Needed: the fixed end stops of a vertical feed axis, two for each end of the travel.

- Each stands on a flat steel plate, 25 mm thick, over an 11 mm hole. It is held from the plate's far side by an M10 screw, 45 mm long.
- The moving side brings flat steel faces, 50 mm across at one end of the travel and a broad plate at the other.
- Worst case, the drive runs into the stops at its 75 kN peak with 25 kN of weight on top, shared by two stops.
- A limit switch stands beside them with its face 36 mm above the plate. With the stops in contact, 4 mm must remain in front of that face.
- Space: 100 mm across.
- Wet, gritty surroundings. Four a year.

The switch decides the height: 36 + 4 = 40 mm. Everything else can stay plain.

I saw the stop from 50 mm round bar, S235, to match the smaller of the faces it meets. Each stop takes 50 kN. At its weakest section, where the thread passes, 1,885 mm² remain, so the stress is 50,000 / 1,885 = 27 MPa. Mild steel carries that without denting. A rubber buffer would give under load and eat into the 4 mm that protect the switch.

The M10 thread is blind, from the foot, 24 mm deep. The screw has 45 − 25 = 20 mm left beyond the plate, so it clamps before it bottoms. The contact face stays whole, with no screw head to be struck. The bar is round, so it needs no alignment when fitted.

CAD program (build123d, mm):

```python
"""Hub stop."""

from build123d import *

FEED_STOP_D = 50
HUB_STOP_H = 40
G14, G12, G34 = 13.157, 20.955, 26.441  # ISO 228 pipe threads G1/4, G1/2 and G3/4
STOP_THREAD = 24
PITCH = {3: 0.5, 4: 0.7, 5: 0.8, 6: 1, 8: 1.25, 10: 1.5, 12: 1.75, 16: 2, 18: 1, 20: 2.5, G14: 1.337, G12: 1.814, G34: 1.814}
LOW = (Align.CENTER, Align.CENTER, Align.MIN)
HIGH = (Align.CENTER, Align.CENTER, Align.MAX)


def under(z, points):
    """Places on a face that looks down."""
    return [Pos(x, y, z) * Rot(180, 0, 0) for x, y in points]


def drill(places, d, depth, point=False):
    with Locations(*places):
        Cylinder(d / 2, depth, align=HIGH, mode=Mode.SUBTRACT)
        if point:
            with Locations((0, 0, -depth)):
                Cone(0, d / 2, 0.3 * d, align=HIGH, mode=Mode.SUBTRACT)


def core_drill(d):
    return round((d - PITCH[d]) * 10 + 0.01) / 10


def tap_blind(places, d, depth):
    drill(places, d, depth)
    drill(places, core_drill(d), depth + 3 * PITCH[d], point=True)


def rod(d, low, high, at=None, mode=Mode.ADD):
    with Locations((at or Pos()) * Pos(0, 0, low)):
        Cylinder(d / 2, high - low, align=LOW, mode=mode)


height = HUB_STOP_H

with BuildPart() as stop:
    rod(FEED_STOP_D, 0, height)
    tap_blind(under(0, [(0, 0)]), 10, STOP_THREAD)

result = stop.part
```
